- Purpose: rides on a robot's turning head and pushes over a pivoted stop lever on the fixed base, so that the head can turn half a turn each way before it is caught.
- Datum: swing axis, and the top of the head's flange (height 0).
- Flange: flat from radius 306 mm, where the column's wall rises, to about 357 mm. M12 screws come up through it at radius 330 mm, 12° and 34° to each side of the contact direction.
- Lever: pivot at radius 446 mm, tip reaching in to 364 mm when it points at the swing axis and to 377 mm when it lies on either of its two pads, 32° aside, where it catches the head; hub from 422 mm; it fills heights −4 to +25 mm. It must be thrown over from either side and never jam.
- Fixed base wall: from radius 395 mm.
- Load: a head that is jogged or pushed by hand; full-speed stops are handled elsewhere.
- Indoor dust. 400 a year.

This is a flat job, so it is cut by laser from 20 mm S235 plate, then drilled, tapped and painted. At 20 mm it lies wholly within the lever's height.

The body is a ring sector from radius 310 to 356 mm, which clears the column by 4 mm. It spans 44° to each side, so there is metal beyond the outer screws. Since those come from below, the plate itself carries the M12 threads, through its full thickness.

A nose reaches out to 390 mm. It overlaps the lever's tip by 26 mm as the lever passes its middle, but only by 13 mm where the lever lies on a pad and catches the head. The nose stays 5 mm inside the base wall. Its flanks are radial, so from either side they push the lever round instead of wedging it. The nose is about 25 mm wide at its root, where 16 mm fillets ease the corner that bends when it hits.

The model, in build123d:

```python
"""Swing dog."""

import math
from collections import namedtuple
from build123d import *

X, Y, Z = Vector(1, 0, 0), Vector(0, 1, 0), Vector(0, 0, 1)


def polar(r, angle):
    return r * math.cos(math.radians(angle)), r * math.sin(math.radians(angle))


DRAFT = math.tan(math.radians(1.5))
STOCK = 3
LEAD = 1  # lead-in chamfer
METRIC = {3: (0.5, 3.4, 5.5, 2.5), 4: (0.7, 4.5, 7, 3), 5: (0.8, 5.5, 8.5, 4), 6: (1, 6.6, 10, 5), 8: (1.25, 9, 13, 6), 10: (1.5, 11, 16, 8),
          12: (1.75, 13.5, 18, 10), 16: (2, 17.5, 24, 14), 20: (2.5, 22, 30, 17)}
RIM_TOP = 316
DOG_THICK, DOG_NOSE = 20, 390


def frame(at, way=Z, x=None):
    """A place whose z points along way."""
    way = Vector(way)
    return Plane(Vector(at), x_dir=x or (Y if abs(way.X) > 0.9 else X), z_dir=way).location


def turned(profile, at=(0, 0, 0), way=Z):
    """An outline of (r, z), revolved."""
    return Solid.revolve(Face(Wire.make_polygon([(r, 0, z) for r, z in profile])), 360, Axis.Z).moved(frame(at, way))


def point(u, v, level, along):
    return Vector({"x": (level, u, v), "y": (u, level, v), "z": (u, v, level)}[along])


def belt(circles, level, along="y", inset=0.0):
    """The outline of a belt laid anticlockwise round circles (u, v, radius); a negative radius is a hollow."""
    circles = [(u, v, r - inset) for u, v, r in circles]
    on = lambda c, a: point(c[0] + c[2] * math.sin(a), c[1] - c[2] * math.cos(a), level, along)
    if len(circles) == 1:
        return Wire([Edge.make_circle(circles[0][2], Plane(point(*circles[0][:2], level, along), z_dir=point(0, 0, 1, along)))])
    pairs = list(zip(circles, circles[1:] + circles[:1]))
    ways = [math.atan2(b[1] - a[1], b[0] - a[0]) - math.asin((b[2] - a[2]) / math.dist(a[:2], b[:2])) for a, b in pairs]
    edges = []
    for k, (a, b) in enumerate(pairs):
        sweep = (ways[k] - ways[k - 1]) % math.tau - (math.tau if a[2] < 0 else 0)
        edges += [Edge.make_three_point_arc(*(on(a, ways[k - 1] + sweep * t) for t in (0, 0.5, 1))), Edge.make_line(on(a, ways[k]), on(b, ways[k]))]
    return Wire(edges)


def oblong(u0, u1, v0, v1, r):
    return [(u0 + r, v0 + r, r), (u1 - r, v0 + r, r), (u1 - r, v1 - r, r), (u0 + r, v1 - r, r)]


def slab(circles, a, b, widest=None, edge=(0, 0), along="y"):
    """A belt outline drawn out from a to b. With widest it has draft both ways from that level; edge rounds its two ends."""
    if widest is None:
        solid = Solid.extrude(Face(belt(circles, a, along)), point(0, 0, b - a, along))
    else:
        solid = Solid.make_loft([belt(circles, level, along, abs(level - widest) * DRAFT) for level in sorted({a, widest, b})], ruled=True)
    axis = point(0, 0, 1, along)
    for level, radius in zip((a, b), edge):
        if radius:
            solid = solid.fillet(radius, [e for e in solid.edges() if all(abs(e.position_at(t).dot(axis) - level) < 1e-3 for t in (0, 0.5, 1))])
    return solid


Seat = namedtuple("Seat", "at way face steps over free", defaults=[(), STOCK + 1, ()])  # a round face, and bores (diameter, depth) in it; free: those that fit nothing
Pad = namedtuple("Pad", "at way wide high over turn", defaults=[STOCK + 1, 0])  # a flat face
Holes = namedtuple("Holes", "spots way d depth thread pitch reamed", defaults=[0, 0, False])
CUTTER_R = 10  # the radius that the end mill leaves in the corners of a pad


def tapped(spots, way, m, length, through=0, pitch=0):
    """Threads of that length; through: the thickness of a wall that they pass."""
    pitch = pitch or METRIC[m][0]
    drill = round(m - pitch, 1) if m < 15 else round(2 * (m - pitch)) / 2
    return Holes(spots, way, drill, through + 4 * pitch if through else length + 3 * pitch, (m, through + 2 * pitch if through else length), pitch)


def cutters(feature):
    """The room that a machined feature takes out."""
    if isinstance(feature, Pad):
        w, h = feature.wide / 2, feature.high / 2
        return [slab(oblong(-w, w, -h, h, CUTTER_R), 0, feature.over, along="z").moved(frame(feature.at, feature.way) * Rot(0, 0, feature.turn))]
    if isinstance(feature, Seat):
        top = feature.face / 2 or feature.steps[0][0] / 2
        profile, level = [(0, feature.over or 1), (top, feature.over or 1), (top, 0)], 0
        for k, (d, depth) in enumerate(feature.steps):
            led_in = (k or feature.face) and d not in feature.free
            profile += [(d / 2 + LEAD, level), (d / 2, level - LEAD)] if led_in else [(d / 2, level)]
            profile.append((d / 2, level := -depth))
        return [turned(dict.fromkeys(profile + [(0, level)]), feature.at, feature.way)]
    r, (major, length) = feature.d / 2, feature.thread or (feature.d, 0)
    thread = [(major / 2, -length), (r, -length)] if length else []
    profile = [(0, 0.5), (major / 2, 0.5), *thread, (r, -feature.depth), (0, -feature.depth - r * math.tan(math.radians(31)))]
    return [turned(profile, p, feature.way) for p in feature.spots]


def machine(features):
    """Cuts faces and bores, then holes, from the part that is being built."""
    for kind in (Pad, Seat, Holes):
        if rooms := [room for f in features if isinstance(f, kind) for room in cutters(f)]:
            add(rooms, mode=Mode.SUBTRACT)


DOG_SPOTS = [Vector(*polar(330, 180 + a), RIM_TOP) for a in (-34, -12, 12, 34)]
DOG_IN, DOG_OUT, DOG_SPAN, DOG_TIP, DOG_BLEND = 310, 356, 44, 2, 16
DOG_CUTS = [tapped([Vector(p.X, p.Y, DOG_THICK) for p in DOG_SPOTS], Z, 12, 0, DOG_THICK)]


def dog_blank():
    with BuildPart() as dog:
        with BuildSketch() as plan:
            with BuildLine():
                CenterArc((0, 0), DOG_IN, 180 - DOG_SPAN, 2 * DOG_SPAN)
                for way in (-1, 1):
                    Line(polar(DOG_IN, 180 + way * DOG_SPAN), polar(DOG_OUT, 180 + way * DOG_SPAN))
                    CenterArc((0, 0), DOG_OUT, 180 + way * DOG_TIP, way * (DOG_SPAN - DOG_TIP))
                Polyline(polar(DOG_OUT, 180 - DOG_TIP), polar(DOG_NOSE, 180 - DOG_TIP), polar(DOG_NOSE, 180 + DOG_TIP), polar(DOG_OUT, 180 + DOG_TIP))
            make_face()
            fillet(plan.vertices().sort_by(Axis.X)[2:4], DOG_BLEND)
        extrude(amount=DOG_THICK)
    return dog.part


blank = dog_blank()
features = DOG_CUTS

with BuildPart() as piece:
    add(blank)
    machine(features)

result = piece.part
```
